- Beds the small end of a moulded plastic ballast tank against a bulkhead. Four tanks a boat, so 80 pads a year.
- The end is a ball of 68 mm radius. Its centre is 40.8 mm from the bulkhead's face, so the ball is 54.4 mm in radius where it enters a hole in the bulkhead. That hole has a radius of 57.4 mm, and a notch of 13.5 mm radius for the key.
- A moulded key of 12 mm radius runs out along the tank's top, 54 mm above the tank's axis and 1 mm nearer the boat's centre. It keeps the tank from rolling and must reach the bulkhead.
- The tank is about 980 mm long and varies by 1 per cent. The two ends share that.
- Flooded, the tank lifts this end with up to 90 N.
- Hull skin and centre wall leave a circle of 160 mm diameter round the axis.
- Sea water, down to 10 m, with no access after assembly.

A moulding that may be 10 mm longer or shorter can't sit hard between two bulkheads. It needs a soft ring that takes up the difference. Closed-cell EPDM sponge does that and doesn't soak up water. It can't hold the 90 N of lift as well: the key has 1.5 mm of play in the bulkhead's notch, and over that way usual sponge gives some 25 N, and less at 10 m, where the sea shrinks its cells. The key then bears on the bulkhead's 4 mm edge. Even with all 90 N that is about 6 MPa, which both plastics stand. The ring is laser cut from 15 mm sheet and glued to the bulkhead.

The hole has a radius of 57.4 mm, 3 mm more than the ball at the bulkhead. Further in the ball grows to nearly 63 mm, so it presses into the sponge by up to 5.5 mm all round. That centres the tank. But the bulkhead's hole is no larger than the sponge's, and the ball meets its rim after 4.3 mm of travel. A tank that is 10 mm too long needs 5 mm at this end, so in that hole it sits hard. The bulkhead's designer is therefore asked to open the hole to a radius of 60 mm, which gives 8.8 mm of travel. After 5 mm the ball is 57.8 mm in radius at the rim. That leaves 2.2 mm all round, so the flooded tank can rise by the key's 1.5 mm and still not touch. The bulkhead's notch stays as it is. The pad keeps its 57.4 mm, so its inner 2.6 mm reach over the wider hole, and the 18.4 mm outside that are glued.

A round notch of 13.5 mm radius at the top lets the key through with 1.5 mm of play. Its corners are rounded to 6 mm, so the sponge doesn't tear there.

The outside is a plain circle of 78.4 mm radius, which leaves 21 mm of sponge round the hole, 10.5 mm over the notch, and stays inside the room given.

The model, in CadQuery:

```python
"""Small tank pad. The origin is on the boat's centre line, level with the tank's axis, which lies at x = 164; x runs outboard, y up and z through the sponge."""

import math
import cadquery as cq

TROUGH = 80
WALL = 4
WALL_OUT = TROUGH + WALL
BULKHEAD = 4
BULKHEADS = (560, 1480, 2620, 3540)
TANK_BIG = 90
TANK_SMALL = 68
TANK_GAP = 12
TANK_NEST = 0.6
TANK_PLAY, TANK_PAD = 3, 15  # sponge rings bed both ends, and take up 1 per cent of the moulding's length
TANK_SEAT, TANK_KEY = math.sqrt(1 - TANK_NEST ** 2), 24


def tank_place(big, small, side):
    """The tank between two bulkheads; its round ends nest in their holes."""
    way = 1 if small > big else -1
    a = cq.Vector(big + way * (BULKHEAD / 2 + TANK_NEST * TANK_BIG), side * (WALL_OUT + TANK_GAP + TANK_BIG), 0)
    b = cq.Vector(small - way * (BULKHEAD / 2 + TANK_NEST * TANK_SMALL), side * (WALL_OUT + TANK_GAP + TANK_SMALL), 0)
    return cq.Plane(origin=a, xDir=(0, 0, -1), normal=b - a), (b - a).Length


TANK, TANK_LENGTH = tank_place(BULKHEADS[1], BULKHEADS[0], 1)
TANK_KEY_AT = (-TANK_SEAT * TANK_SMALL, 0, TANK_LENGTH + TANK_NEST * TANK_SMALL + BULKHEAD / 2)


def tank_seat(end):
    key = TANK.toWorldCoords(TANK_KEY_AT)
    # each circle starts inside the other, so the only upright edges are the two corners
    bed = (
        cq.Workplane(cq.Plane(origin=(WALL_OUT + TANK_GAP + end, 0, 0), xDir=(0, 1, 0), normal=(0, 0, 1)))
        .circle(end * TANK_SEAT + TANK_PLAY)
        .extrude(TANK_PAD)
    )
    keyway = (
        cq.Workplane(cq.Plane(origin=(key.y, key.z, 0), xDir=(0, -1, 0), normal=(0, 0, 1)))
        .circle(TANK_KEY / 2 + TANK_PLAY / 2)
        .extrude(TANK_PAD)
    )
    return bed.union(keyway).edges("|Z").fillet(6)


end = TANK_SMALL

seat = tank_seat(end)
pad = (
    cq.Workplane("XY")
    .center(WALL_OUT + TANK_GAP + end, 0)
    .circle(end * TANK_SEAT + TANK_KEY)
    .extrude(TANK_PAD)
    .cut(seat)
)

result = pad
```
